- Job: give the grease seal of a robot's forearm joint something durable to run on. The forearm is cast aluminium, which a seal lip would soon groove.
- Seat: the forearm's neck, Ø100.08, 15 mm long, between a shoulder and the inner ring of a bearing.
- Seal: 105 × 120 × 7 with an FKM lip. Its near side is 4.5 mm from the bearing.
- The forearm is pushed into the seal from the front, bearing end first, so the lip has to climb onto this piece unharmed.
- Motion: 430°/s, to and fro through 380°.
- Surroundings: gear grease on one side, welding dust on the other.
- It must never turn or creep on the neck.
- Needed: 800 a year.

The lip rubs at only 7.5 rad/s × 52.5 mm = 0.4 m/s, so heat is no concern. Grit under the lip is, and that calls for a hard, smooth track. I take 42CrMo4, turned from tube, hardened to about 52 HRC and plunge ground to Ra 0.4. Plunge grinding leaves no spiral that could pump grease out.

Bore and track leave a wall of 2.5 mm. With a bore of 100.00 on a neck of 100.08, the ring stretches by at most 0.08%, or 170 MPa, which hardened steel carries easily. The grip holds it without glue or pins.

It is 14.5 mm long, so it can sit against the shoulder and still leave 0.5 mm before the bearing. The end that enters the seal has a slim cone on the outside for the lip; the other has only a 0.3 mm chamfer. The bore is chamfered by 0.5 mm at the end that goes onto the neck first.

The cone rises at 20° over 4 mm, from Ø102.1 to Ø105. The free lip of a 105 seal is only about 103 mm wide. A plain 1 mm chamfer would rise at 45° from Ø103, so the lip could catch on its edge and be cut or turned over; the cone starts 0.9 mm below the lip's free size. Its edges are rounded, by 0.5 mm at the end and 1 mm at the track, and polished. The cone ends where the seal begins, so the lip still runs on the full track. The wall thins to about 1 mm at that end, but the ring stretches no further there.

The part in build123d (millimetres):

```python
"""J4 wear ring. z = 0 is the end by the bearing, which enters the seal first; the other end meets the shoulder."""

import math
from typing import NamedTuple
from build123d import *

LEAD_IN = 0.5
RAMP_LENGTH, RAMP_ANGLE = 2, 20  # ISO 3601: an O-ring's way into its bore
WAYS = {"+X": (0, 90, 0), "-X": (0, -90, 0), "+Y": (-90, 0, 0), "-Y": (90, 0, 0), "+Z": (0, 0, 0), "-Z": (180, 0, 0)}


def facing(way, x=0, y=0, z=0):
    """A place on a face that looks along way."""
    return Pos(x, y, z) * Rot(*WAYS[way])


def side(out, x=0, z=0):
    """A place at y = -out that looks along -Y."""
    return facing("-Y", x, -out, z)


def up(height):
    return Pos(0, 0, height)


def corners(x0, y0, x1, y1, radius=0):
    return [(x0, y0, radius), (x1, y0, radius), (x1, y1, radius), (x0, y1, radius)]


class Bore(NamedTuple):
    """A round seat going down from its place, opened from a cored hole. It is finished to size if it has a lead-in, or is fine."""
    place: Location
    d: float
    depth: float
    cored: float = 0
    lead_in: float = 0
    fine: bool = False


class Ramp(NamedTuple):
    """The slim cone at the mouth of a bore that an O-ring enters."""
    place: Location
    d: float


class Land(NamedTuple):
    """A round face at its place, cleared of the stock above it. With a spigot, inner is the spigot's diameter."""
    place: Location
    inner: float
    outer: float
    stock: float
    spigot: float = 0


class Flat(NamedTuple):
    """An oblong face or pocket floor at its place, cleared of the stock above it."""
    place: Location
    x0: float
    y0: float
    x1: float
    y1: float
    stock: float
    radius: float = 11


class BackFace(NamedTuple):
    """A seat that looks away from its place's z axis, and is faced through the bore in its middle."""
    place: Location
    d: float
    stock: float


J4_SEAL = (105, 120, 7)
J4_NECK = 100
J4_WEAR_RING = [(J4_NECK, 0, 0.3), (102.1, 0, -0.5), (J4_SEAL[0], 4, -1), (J4_SEAL[0], 14.5, 0.3), (J4_NECK, 14.5, LEAD_IN)]  # seal track, and the 20 degree cone that leads the lip onto it; the cone's edges are rounded and polished


def outline(points, place=up(0)):
    """A face from corners (x, y, radius)."""
    face = Face(Wire.make_polygon([(x, y, 0) for x, y, _ in points]))
    for x, y, radius in points:
        if radius:
            face = face.fillet_2d(radius, [face.vertices().sort_by_distance((x, y, 0))[0]])
    return place * (face if face.normal_at().Z > 0 else -face)


def chamfered(profile):
    """The corners (radius, z, rounding) of a turned profile of (diameter, z, chamfer); a negative chamfer is a rounding."""
    points, result = [Vector(p[0] / 2, p[1]) for p in profile], []
    for k, (point, given) in enumerate(zip(points, profile)):
        near, edge = (points[k - 1], points[(k + 1) % len(points)]), sum(given[2:])
        result += [tuple(point + (n - point).normalized() * edge) for n in near] if edge > 0 else [(point.X, point.Y, -edge)]
    return result


def turn(profile, place=up(0), mode=Mode.ADD):
    """Revolves a profile about the z axis of a place."""
    return revolve(outline(chamfered(profile), place * side(0)), Axis.Z.located(place), mode=mode)


def rod(d, z0, z1, bore=0):
    return [(bore, z0), (d, z0), (d, z1), (bore, z1)]


def removed_by(cut):
    """The solids that a machined feature takes away."""
    if isinstance(cut, Flat):
        return [extrude(outline(corners(*cut[1:5], cut.radius), cut.place), cut.stock, mode=Mode.PRIVATE)]
    if isinstance(cut, BackFace):
        return [turn(rod(cut.d, -cut.stock, 0), cut.place, Mode.PRIVATE)]
    if isinstance(cut, Ramp):
        return [turn([(0, -RAMP_LENGTH), (cut.d, -RAMP_LENGTH), (cut.d + 2 * RAMP_LENGTH * math.tan(math.radians(RAMP_ANGLE)), 0), (0, 0)], cut.place, Mode.PRIVATE)]
    if isinstance(cut, Land):
        profile = rod(cut.outer, 0, cut.stock, cut.inner)
        if cut.spigot:
            profile[3:] = [(cut.inner - 2 * LEAD_IN, cut.spigot), (cut.inner, cut.spigot - LEAD_IN)]
        return [turn(profile, cut.place, Mode.PRIVATE)]
    if isinstance(cut, Bore):
        mouth = [(cut.d, -cut.lead_in), (cut.d + 2 * cut.lead_in, 0)] if cut.lead_in else [(cut.d, 0)]
        return [turn([(0, -cut.depth), (cut.d, -cut.depth), *mouth, (0, 0)], cut.place, Mode.PRIVATE)]
    end = [(0, -cut.depth - 0.5), (cut.d, -cut.depth - 0.5)]
    if cut.blind:
        end = [(0, -cut.drill_depth - cut.point * cut.drill), (cut.drill, -cut.drill_depth), (cut.drill, -cut.depth), (cut.d, -cut.depth)]
    mouth = [(cut.sink[0], 0), cut.sink, (0, cut.sink[1])] if cut.sink else [(0, 0)]
    return [turn([*end, (cut.d, 0), *mouth], place, Mode.PRIVATE) for place in cut.places]


def machine(*cuts):
    """Takes faces, bores and holes out of the piece that is being built."""
    if cuts:
        add([solid for cut in cuts for solid in removed_by(cut)], mode=Mode.SUBTRACT)


profile = J4_WEAR_RING
cuts = None
drillings = ()

with BuildPart() as piece:
    turn(profile)
    machine(*(cuts or {}).values(), *drillings)

result = piece.part
```
